Each side of a small bevel gearbox needs a cover that carries the cross shaft. The same cover serves a track drive and a soil rotor. Distances in mm are from the box's centre.

- Box: face at 32, 100 across, bore 78; four M6 threads on an 89 circle, at 45°.
- Bevel wheel inside: its back, 64 across, ends at 28.
- Shaft 25; bearing 6005 (25 × 47 × 12) from 32; seal 25 × 40 × 7 outside it.
- At the track a support plate with a 58.1 bore locates on the cover, its face at 42.
- At the rotor a turning sleeve begins at 54. Steel plates are screwed to two sides of the box, at 50, and reach to 39 along the shaft.
- Worst load at one bearing: 3.5 kN across the shaft and 0.9 kN along it.
- Buried in wet soil at times, grease inside. Eight a year.

The two covers of a box must hold their bearings on one line. I turn spigot and bearing seat in one chucking, so each seat is off the box's bore by no more than the spigot's play, 0.04 mm to a side. At worst the two seats lie 0.08 mm out of line over the 76 mm between the bearings' middles, about 4 minutes of arc, which deep-groove ball bearings can take.

The spigot is 77.92 mm across and enters 3 mm, stopping 1 mm short of the bevel wheel's back. The flange is 10 mm thick with four 6.6 mm holes. Beyond it a 58 mm boss locates the support plate and ends at 53, 1 mm before the rotor's sleeve.

A flange 100 mm across, as wide as the box, would have no gap to the plates on the rotor box's sides: the spigot's play alone could push it 0.04 mm past the box and hold a plate off. So it is turned to 99.5 mm, which leaves 0.2 mm at worst.

The bore steps outward: a 47 mm bearing seat, a 36 mm shoulder 2 mm thick, and a 40 mm seat for the seal.

At worst the bearing puts 3,500 N on its 47 × 12 mm seat, or 6 MPa, and the 900 N along the shaft is 225 N for each screw. Aluminium 6061 is strong enough. Paint keeps the wet soil off it only until the soil scours it away, soonest at the rotor, so it needs a look each season and a new coat where it is bare. Liquid sealant between the flange and the box keeps the soil out of the joint and the grease in.

CAD program (build123d, mm):

```python
"""Box cover."""

import math
from build123d import *

EDGE = 0.5  # lead-in on turned edges and seats
SLIP = 0.04
CLEAR = {3: 3.4, 4: 4.5, 5: 5.5, 6: 6.6, 8: 9, 10: 11}
BEARINGS = {6005: (25, 47, 12), 6203: (17, 40, 12), 6204: (20, 47, 14), 6205: (25, 52, 15), 6304: (20, 52, 15), 6911: (55, 80, 13)}
SEAT = {number: outer - 0.005 for number, (_, outer, _) in BEARINGS.items()}  # K7 housing bores
SEAL = 7
BOX_HALF, BOX_W, BOX_BORE, BOX_PCD = 50, 32, 78, 89
BOX_FLANGE = 42
SIDE_GAP = 0.25  # from the flange's rim to the plates on the box's sides; the spigot's play takes 0.04 of it
BOX_BOSS = 53
BOX_PILOT = 58


def polar(r, angle, centre=(0, 0)):
    return centre[0] + r * math.cos(math.radians(angle)), centre[1] + r * math.sin(math.radians(angle))


def circle_of(pcd, count, first=0, centre=(0, 0)):
    return [polar(pcd / 2, first + 360 * k / count, centre) for k in range(count)]


def bearing_to(a, b):
    return math.degrees(math.atan2(b[1] - a[1], b[0] - a[0]))


def outline(points, r=0):
    """A polygon with its corners rounded by r, or each by its own third number."""
    area = sum(a[0] * b[1] - b[0] * a[1] for a, b in zip(points, [*points[1:], points[0]]))
    points, corners = list(points)[:: 1 if area > 0 else -1], []
    for a, p, b in zip([points[-1], *points], points, [*points[1:], points[0]]):
        radius, turn = p[2] if len(p) > 2 else r, math.remainder(bearing_to(p, b) - bearing_to(a, p), 360)
        back = radius * math.tan(math.radians(abs(turn)) / 2)
        corners.append((polar(back, bearing_to(p, a), p), polar(1, bearing_to(a, p)), polar(back, bearing_to(p, b), p)))
    edges = []
    for (start, heading, end), following in zip(corners, [*corners[1:], corners[0]]):
        if math.dist(start, end) > 1e-6:
            edges.append(Edge.make_tangent_arc(start, heading, end))
        if math.dist(end, following[0]) > 1e-6:
            edges.append(Edge.make_line(end, following[0]))
    return Face(Wire(edges))


def spin(section, plane=Plane.XY, mode=Mode.ADD):
    """Revolves a half section (radius, height) about a plane's normal."""
    revolve(plane.location * Plane.XZ.location * section, Axis(plane.origin, plane.z_dir), mode=mode)


def steps(start, outer, inner=(), edge=EDGE):
    """The half section of a turned piece. outer and inner: (diameter, up to) from start on; standing corners are chamfered."""
    def side(rows):
        points, z = [], start
        for row in rows:
            points += [(row[0] / 2, z), (row[-2] / 2, row[-1])]
            z = row[-1]
        return points

    ring = side(outer) + side(inner or [(0, outer[-1][-1])])[::-1]
    ring = [p for p, q in zip(ring, [*ring[1:], ring[0]]) if math.dist(p, q) > 1e-6]
    points = []
    for a, p, b in zip([ring[-1], *ring], ring, [*ring[1:], ring[0]]):
        turn = (bearing_to(p, b) - bearing_to(a, p)) % 360
        if edge and p[0] > 0 and abs(turn - 90) < 1 and min(math.dist(a, p), math.dist(p, b)) > 2.7 * edge:
            points += [polar(edge, bearing_to(p, a), p), polar(edge, bearing_to(p, b), p)]
        else:
            points.append(p)
    return outline(points)


def sink(profile, points, plane):
    """Cuts a round hollow (radius, depth) into the face that the plane lies on, at each point."""
    section = outline([(0, 0), *[(r, -depth) for r, depth in profile], (0, -profile[-1][1])] if profile[-1][0] else [(0, 0), *[(r, -depth) for r, depth in profile]])
    tool = Solid.revolve((Plane.XZ.location * section).face(), 360, Axis.Z)
    add([plane.location * Pos(*p) * tool for p in points], mode=Mode.SUBTRACT)


def holes(d, points, depth, plane):
    sink([(d / 2, 0), (d / 2, depth)], points, plane)


def top(z):
    return Plane.XY.offset(z)


with BuildPart() as part:
    spin(steps(BOX_W - 3, [(BOX_BORE - 2 * SLIP, BOX_W), (2 * (BOX_HALF - SIDE_GAP), BOX_FLANGE), (BOX_PILOT, BOX_BOSS)], [(68, BOX_W), (SEAT[6005], BOX_W + 12), (36, BOX_BOSS - SEAL), (40, BOX_BOSS)]))
    holes(CLEAR[6], circle_of(BOX_PCD, 4, 45), BOX_FLANGE - BOX_W, top(BOX_FLANGE))

result = part.part
```
